Please design the output member of a steering servo: it takes the last reduction, turns in the housing and carries the steering hub. Zero is its underside, z up, mm.

Pinion: 8 teeth, module 0.35, 25°, shift +0.45, 3.71 across, 5.85 away toward +x, up to z=3.3; ratio 25:8. It passes 0.118 N m.

Sensor shaft, from below: 1.4 round to z=2.0, then 1.3 more with a flat 0.4 from the axis, facing +x. No slack is allowed here. Another gear turns on this shaft below the output, its 2.11 collar up to z=−0.1; the pinion's own wheel reaches z=−0.25.

Housing: thrust face z=3.5; bore 5.06 from there to z=5.75. Outside the bore a groove, radii 3.125 to 4.0, 0.9 deep, spans 110° either side of −x; its ends must stop the output at 95°.

Hub: 20-tooth spline socket, 4.84/4.34 across, 3.5 deep, from z=5.85. A 2.0 tapping screw comes from above, its tip at z=4.35.

Greased; housing wall at radius 4.8. 30,000 yearly.

Gear, journal, lug and spline are one moulding, so no joint between them has to pass the 0.118 N m. The teeth carry 118 / 4.43 = 27 N over 3.3 mm of face, about 62 MPa at the wheel's root, which calls for PA6-GF30. Teeth, journal and spline form in one mould half and stay concentric. The underside and the sensor's seat form in the other half, so the seat's core must be kept in line with the journal.

The wheel has 25 teeth and is 3.4 mm thick, which leaves 0.1 mm below the thrust face. A 5.0 mm journal fills the bore with 0.06 mm of play. On the wheel's top, a lug 30° wide meets the groove's ends after 110 − 15 = 95°.

The sensor's shaft enters a D-shaped seat, where two small ribs crush 0.04 mm on the flat and take out the slack. The screw's 1.7 mm pilot stops at z=3.75, 0.35 mm above that seat, and lets the screw enter by 5 mm, point included. A ring-shaped pocket in the underside keeps the wheel from becoming one thick lump, which would sink and warp.

The part in build123d (millimetres):

```python
"""Output gear."""

import math
from build123d import *

CASE_H = 25.9
LEAD_IN = 0.2
PLAY = 0.05
FLOOR_Z = 16.0  # the housing's floor under the gears; heights in capitals that end in _Z count from the housing's underside
BOSS_H = 1.0
MESH_4 = (0.35, (8, 25), (0.45, -0.18), (0.85, 1.05))  # 59 and 62 MPa, both glass-filled
WHEEL = 1
PRESSURE_ANGLE = 25
BACKLASH, TIP_ROOM = 0.1, 0.2  # in modules
ROOT_ROUND = (0.15, 0.4)  # its height in modules, of the pinions and of the wheels, whose roots run into the flanks without a corner
END_PLAY = 0.1
WHEEL_GAP = 0.25
FACE_1, FACE_2, FACE_3, FACE_4 = 0.8, 1.2, 2.2, 3.4
GEAR_1_Z = FLOOR_Z + 0.2  # undersides
GEAR_2_Z = GEAR_1_Z + FACE_1 + WHEEL_GAP
GEAR_3_Z = GEAR_2_Z + FACE_2 + WHEEL_GAP
GEAR_4_Z = GEAR_3_Z + FACE_3 + WHEEL_GAP
DIMPLE_D, DIMPLE_L = 1.0, 0.3  # the gate's pip stays inside it, clear of the running face
OUTPUT_GATE_X = 3.2
JOURNAL_D = 5.0
SPLINE_D = 4.8
SPLINE_ROOT_D = 4.3
SPLINE_TEETH = 20
SPLINE_L = 3.5
LUG_R0, LUG_R1, LUG_H, LUG_ANGLE = 3.2, 3.9, 0.9, 30  # it runs round the outside of the bushing
POT_SHAFT_D = 1.4
POT_FLAT = 0.4
POT_ROUND_L = 2.0
POT_FLAT_L = 1.3
POT_PLAY, POT_RIB_D, POT_RIB_PITCH, POT_RIB_CRUSH = 0.01, 0.3, 0.6, 0.04  # its seat in the output gear
HUB_Z = CASE_H + BOSS_H + 0.1
CAP_TOP_Z = 38.2
CAP_RECESS_L = 2.7
SAVER_SCREW_L = 10
SAVER_CLEAR_D = 2.2
SAVER_PILOT_D = 1.7
BASE = (Align.CENTER, Align.CENTER, Align.MIN)


def polar(radius, angle):
    return radius * math.cos(math.radians(angle)), radius * math.sin(math.radians(angle))


def level(z):
    return Plane.XY.offset(z)


def sector(z, inner, outer, middle, half_angle):
    """Part of a ring about the Z axis."""
    angles = (middle - half_angle, middle, middle + half_angle)
    with BuildSketch(level(z)) as sketch:
        with BuildLine():
            ThreePointArc(*[polar(outer, angle) for angle in angles])
            Line(polar(outer, angles[-1]), polar(inner, angles[-1]))
            ThreePointArc(*[polar(inner, angle) for angle in angles[::-1]])
            Line(polar(inner, angles[0]), polar(outer, angles[0]))
        make_face()
    return sketch.sketch


def gate_dimple(x):
    with BuildPart() as dimple:
        with Locations((x, 0, 0)):
            Cone(DIMPLE_D / 2 + 0.05, DIMPLE_D / 2, DIMPLE_L, align=BASE)
    return dimple.part


def root_and_tip(mesh, gear):
    """Root and tip radius of a mesh's PINION or WHEEL."""
    module, teeth, shifts, addenda = mesh
    middle = teeth[gear] / 2 + shifts[gear]
    return module * (middle - addenda[1 - gear] - TIP_ROOM), module * (middle + addenda[gear])


def gear_outline(z, mesh, gear, phase=0.0):
    """Involute spur teeth with round roots; the first stands phase pitches from +X."""
    module, teeth, shift = mesh[0], mesh[1][gear], mesh[2][gear]
    alpha = math.radians(PRESSURE_ANGLE)
    pitch_r = module * teeth / 2
    base_r, (root_r, tip_r) = pitch_r * math.cos(alpha), root_and_tip(mesh, gear)
    thickness = module * (math.pi / 2 + 2 * shift * math.tan(alpha) - BACKLASH / 2)

    def half_angle(radius):
        roll = math.acos(min(base_r / radius, 1))
        return math.degrees(thickness / (2 * pitch_r) + math.tan(alpha) - alpha - math.tan(roll) + roll)

    start_r = max(base_r, root_r + module * ROOT_ROUND[gear])
    flank = (start_r, 0.6 * start_r + 0.4 * tip_r, tip_r)
    step, edges = 360 / teeth, []
    for middle in ((k + phase) * step for k in range(teeth)):
        for side in (-1, 1):
            edges.append(Edge.make_three_point_arc(*[polar(r, middle + side * half_angle(r)) for r in flank]))
        edges.append(Edge.make_three_point_arc(*[polar(tip_r, middle + k * half_angle(tip_r)) for k in (-1, 0, 1)]))
        root = ((start_r, half_angle(start_r)), (root_r, step / 2), (start_r, step - half_angle(start_r)))
        edges.append(Edge.make_three_point_arc(*[polar(r, middle + a) for r, a in root]))
    face = Face(Wire(edges))
    return level(z) * (face if face.normal_at().Z > 0 else -face)


def spline_outline(z, play=0.0):
    step = 360 / SPLINE_TEETH
    tooth = [(SPLINE_ROOT_D, -0.4), (SPLINE_D, -0.1), (SPLINE_D, 0.1), (SPLINE_ROOT_D, 0.4)]
    with BuildSketch(level(z)) as sketch:
        Polygon(*[polar((d + play) / 2, (k + part) * step) for k in range(SPLINE_TEETH) for d, part in tooth], align=None)
    return sketch.sketch


def flatted_outline(z, diameter, flat, play=0.0):
    """A shaft's D end, whose flat faces +X at that distance from the axis."""
    with BuildSketch(level(z)) as sketch:
        Circle((diameter + play) / 2)
        with Locations((flat + play / 2, 0)):
            Rectangle(diameter, 2 * diameter, align=(Align.MIN, Align.CENTER), mode=Mode.SUBTRACT)
    return sketch.sketch


spline_z = HUB_Z - GEAR_4_Z
top = spline_z + SPLINE_L
pilot_l = top + GEAR_4_Z - (CAP_TOP_Z - CAP_RECESS_L - SAVER_SCREW_L) + 0.6
with BuildPart() as gear:
    extrude(gear_outline(0, MESH_4, WHEEL), amount=FACE_4)
    Cylinder(JOURNAL_D / 2, spline_z, align=BASE)
    extrude(sector(FACE_4, LUG_R0, LUG_R1, 180, LUG_ANGLE / 2), amount=LUG_H, dir=(0, 0, 1))
    extrude(spline_outline(spline_z), amount=SPLINE_L)
    with BuildSketch(Plane.XZ):
        Polygon((SPLINE_D / 2 - 0.35, top), (SPLINE_D / 2 + 0.05, top - 0.4), (SPLINE_D / 2 + 0.05, top), align=None)  # lead-in
        Polygon((1.6, 0), (2.9, 0), (2.7, FACE_4 - 1.6), (1.8, FACE_4 - 1.6), align=None)  # cored web
    revolve(axis=Axis.Z, mode=Mode.SUBTRACT)
    add(gate_dimple(OUTPUT_GATE_X), mode=Mode.SUBTRACT)

    # Seat of the potentiometer's shaft; two ribs crush on its flat, so that the sensor has no lost motion
    Cylinder((POT_SHAFT_D + POT_PLAY) / 2, POT_ROUND_L, align=BASE, mode=Mode.SUBTRACT)
    Cone(POT_SHAFT_D / 2 + LEAD_IN / 2, POT_SHAFT_D / 2, LEAD_IN, align=BASE, mode=Mode.SUBTRACT)
    extrude(flatted_outline(POT_ROUND_L, POT_SHAFT_D, POT_FLAT + PLAY, POT_PLAY), amount=POT_FLAT_L + END_PLAY, mode=Mode.SUBTRACT)
    with Locations((POT_FLAT - POT_RIB_CRUSH + POT_RIB_D / 2, 0, POT_ROUND_L)), GridLocations(0, POT_RIB_PITCH, 1, 2):
        Cylinder(POT_RIB_D / 2, POT_FLAT_L + END_PLAY, align=BASE)

    with Locations((0, 0, top)):
        CounterSinkHole(SAVER_PILOT_D / 2, SAVER_CLEAR_D / 2, pilot_l, 90)

result = gear.part
```
